One pole of a stepper motor is magnetised by this coil, which must give 150 ampere-turns at 6 A and make no more than 5 W of heat when cold. Take the motor's axis as datum, with the pole along x. The insulated stem is 10.74 mm wide and 92 mm long, and insulators add 2 mm at each end, with edges rounded to 1 mm. The wire may lie between 27.9 and 37.1 mm from the axis and up to 5.8 mm out from the stem's insulation. At the rear it must stay under a circuit board 8 mm from the stack. Only its two ends pass through, at (28.5, 5.9) and (36.6, −10.5), up to 10.4 mm from the stack. The winding may reach 130 °C. Production needs 240,000 coils a year.

150 ampere-turns at 6 A means 25 turns. A mean turn is 226 mm, so the coil takes 5.65 m of wire. With 1.0 mm copper that is 0.0172 × 5.65 / 0.785 = 0.124 Ω, or 4.5 W.

The wire measures 1.1 mm over its enamel and is laid turn by turn round the pole, in four layers at a pitch of 1.15 mm. Up to the last turn it steps sideways only in the bends at the front end, so the straight runs in the slots stay parallel. The innermost turn bends at a 1.6 mm radius, measured to the wire's centre, over the insulator's rounded edge.

The place right behind the shoe is left to the start, which comes straight up there. The last turn crosses over the finished layers to the yoke side, which brings the finish out at the other hole. At the rear the turns reach 6.6 mm from the stack, 1.4 mm below the board.

The model, in build123d:

```python
"""Coil."""

from build123d import *

STACK_LENGTH = 92
YOKE = 37.5
STEM = 10
LINER_T, LINER_PLAY = 0.35, 0.02
CUFF = 0.8  # the liners stand so far out of the stack, and the insulators lie on feet of that height
PLATE_T = 1.2
SADDLE_R = 1
RIM_HEIGHT = 8
WIRE_D = 1.1
WIRE_PITCH, LAYERS, LAYER_PLACES = 1.15, 4, 7
BOARD_T = 1.6
TAIL_OUT = 0.8
BOARD_TOP = RIM_HEIGHT + BOARD_T
TAIL_END = BOARD_TOP + TAIL_OUT
INSULATION = LINER_PLAY + LINER_T
PLATE_TOP = CUFF + PLATE_T


def wire_spot(place, flank, layer):
    """Where a wire lies beside the pole on +x. Places count from the shoe out to the yoke, and layers from the stem."""
    return (YOKE - INSULATION - (LAYER_PLACES - place + 0.5) * WIRE_PITCH, flank * (STEM / 2 + INSULATION + (layer + 0.5) * WIRE_PITCH))


COIL_START, COIL_FINISH = wire_spot(0, 1, 0), wire_spot(LAYER_PLACES, -1, LAYERS)


def coil_corners():
    """The wire's way round the pole on +x as (corner, bend radius, step sideways in that bend), from the start tail to the finish tail.

    It steps to the next place in the two bends at the front end, and out to the next layer across the rear end.
    The place behind the shoe is left to the start tail, and the last turn crosses over the coil to the yoke.
    """
    def corner(place, flank, layer, level, rear, step=0):
        high = PLATE_TOP + (level + 0.5) * WIRE_PITCH
        bend = SADDLE_R + (level + 0.5 if level < LAYERS else LAYERS / 2) * WIRE_PITCH
        return Vector(*wire_spot(place, flank, layer), high if rear else -STACK_LENGTH - high), bend, Vector(step * WIRE_PITCH, 0, 0)

    turns = [(0, 0), (1, 0)]
    for layer in range(LAYERS):
        places = range(LAYER_PLACES - 1, 0, -1) if layer % 2 else range(2, LAYER_PLACES + 1)
        turns += [(place, layer) for place in places]
    turns[-1] = (LAYER_PLACES, LAYERS)
    way = []
    for (last_place, last_layer), (place, layer) in zip(turns, turns[1:]):
        first_layer, step = (layer, (place - last_place) / 2) if layer < LAYERS else (last_layer, 0)
        way += [corner(last_place, 1, first_layer, last_layer, True), corner(last_place, 1, first_layer, layer, False, step)]
        way += [corner(place - step, -1, layer, layer, False, step), corner(place, -1, layer, layer, True)]
    return [(Vector(*COIL_START, TAIL_END), 0, Vector()), *way[1:-1], (Vector(*COIL_FINISH, TAIL_END), 0, Vector())]


def coil_runs():
    """Each straight run as (heading, length), with the radius and the step of the bend that ends it."""
    corners = coil_corners()
    return [((b - a - step_a).normalized(), (b - a - step_a).length - radius_a - radius_b, radius_b, step_b)
            for (a, radius_a, step_a), (b, radius_b, step_b) in zip(corners, corners[1:])]


runs, steps = coil_runs(), 4
section = Plane((*COIL_START, TAIL_END), x_dir=(1, 0, 0), z_dir=runs[0][0]) * Circle(WIRE_D / 2).face()
with BuildPart() as coil:
    lengths = []
    for k, (heading, length, radius, step) in enumerate(runs):
        lengths.append(extrude(section, length, mode=Mode.PRIVATE))
        section = Pos(heading * length) * section
        if radius:
            out = runs[k + 1][0]
            axis = Axis(section.center() + out * radius, heading.cross(out))
            sections = [Pos(step * i / steps) * section.rotate(axis, 90 * i / steps) for i in range(steps + 1)]
            lengths.append(loft(sections, mode=Mode.PRIVATE) if step.length else revolve(section, axis, 90, mode=Mode.PRIVATE))
            section = sections[-1]
    add(lengths[0].fuse(*lengths[1:], glue=True), clean=False)

result = coil.part
```
